Users look through this pane in an instrument's left door to check the polymer pump, while it dims the room light that enters. Seen from the front and measured from its lower left corner, the pane's part of the door's rebate is 111 mm wide, 349 mm high and 3.15 mm deep; its face rises upright for 49 mm, recedes 102 mm while rising 30 mm, then stands upright again, all bowed sideways at about 5.3 m radius. Below, the rebate runs on behind the door's grip, whose top edge borders the pane; on the right it is open at the door's free edge. The ledge behind the pane is 6 mm wide at the sides and top and 5 mm at the bottom, the outside must sit flush, and production is 400 doors a year.

The pane has to follow two bends and a shallow bow, yet stay clear enough to see through. Smoked acrylic sheet, draped hot over one tool, does this in one piece. At 400 a year that tool costs far less than an injection mould for a clear part.

The finished thickness is 3 mm, which leaves 0.15 mm of the rebate for adhesive. The stock starts thicker because the sheet thins as it drapes. Outside radii of 11 mm at the nose and 9 mm at the root keep the bends gentle.

After forming, the edge is trimmed to 110.2 × 348.2 mm in front view. This leaves 0.4 mm all round for the casting's scatter and still gives at least 4.6 mm of bonded overlap.

The part in build123d (millimetres):

```python
"""Left window, in the cabinet's coordinates: x to the right, y to the rear, z up from the bench.
The lower left corner of the pane's rebate lies at x = -152, z = 292, where the front's surface is at y = -159.8."""

import math
from functools import cache
from build123d import *

UP = (0, 0, 1)
CUT, KEEP = Mode.SUBTRACT, Mode.INTERSECT
HALF = 370
GAP = 3
BOW_Y = 5200  # the front is bowed about an upright axis here
NOSE, ROOT = (-162, 341), (-60, 371)  # y, z of the slope's lower and upper edges, at x = 0 and before rounding
SIDE = 4
PANE = 3
MARGIN = 0.4
SPLIT = -40
GRIP_TOP = 292
WINDOW_X = {-1: (-152, SPLIT - 1), 1: (SPLIT + 1, 284)}
WINDOW_TOP = {-1: 641, 1: 412}


def outline(corners):
    """A face through corners (u, v) or (u, v, radius)."""
    with BuildSketch(mode=Mode.PRIVATE) as sketch:
        Polygon(*[c[:2] for c in corners], align=None)
        for u, v, *radius in corners:
            if any(radius):
                fillet(sketch.vertices().sort_by_distance((u, v, 0))[0], *radius)
    return sketch.face()


def slab(plane, shape, span, mode=Mode.ADD):
    """Extrudes a face or list of corners, drawn on a main plane, between two coordinates."""
    way, face = Vector(*map(abs, plane.z_dir)), outline(shape) if isinstance(shape, list) else shape
    extrude(Pos(way * min(span)) * plane.location * face, max(span) - min(span), dir=way, mode=mode)


def oblong(us, vs, r=0):
    return [(us[0], vs[0], r), (us[1], vs[0], r), (us[1], vs[1], r), (us[0], vs[1], r)]


def block(xs, ys, zs, mode=Mode.ADD, r=0):
    slab(Plane.XY, oblong(xs, ys, r), zs, mode)


def bowed(profile):
    """Sweeps a side profile (y, z) across the bowed front."""
    axis = Axis((0, BOW_Y, 0), UP)
    revolve((Plane.YZ.location * outline(profile)).rotate(axis, -5), axis, 10)


@cache
def skin(inset=0, side=0):
    """The body behind the front's surface, or behind one that lies further in."""
    drop = inset * math.tan(math.atan2(ROOT[0] - NOSE[0], ROOT[1] - NOSE[1]) / 2)
    low, high = NOSE[0] + inset, ROOT[0] + inset
    with BuildPart(mode=Mode.PRIVATE) as body:
        bowed([(low, 60), (60, 60), (60, 820), (high, 820), (high, ROOT[1] - drop, 9 + inset), (low, NOSE[1] - drop, max(11 - inset, 4))])
        block((side - HALF, HALF - side), (-200, -GAP), (0, 900), KEEP)
        fillet([e for e in body.edges() if abs(e.center().X) > HALF - side - 1 and e.center().Y < -8 and 70 < e.center().Z < 810], max(10 - inset, 3))
    return body.part


def clipped(body, xs, zs, r=0):
    with BuildPart(mode=Mode.PRIVATE) as part:
        add(body)
        slab(Plane.XZ, oblong(xs, zs, r), (-200, 0), KEEP)
    return part.part


s = -1

with BuildPart() as window:
    add(clipped(skin(), (WINDOW_X[s][0] + MARGIN, WINDOW_X[s][1] - MARGIN), (GRIP_TOP + MARGIN, WINDOW_TOP[s] - MARGIN)))
    add(skin(PANE, SIDE), mode=CUT)

result = window.part
```
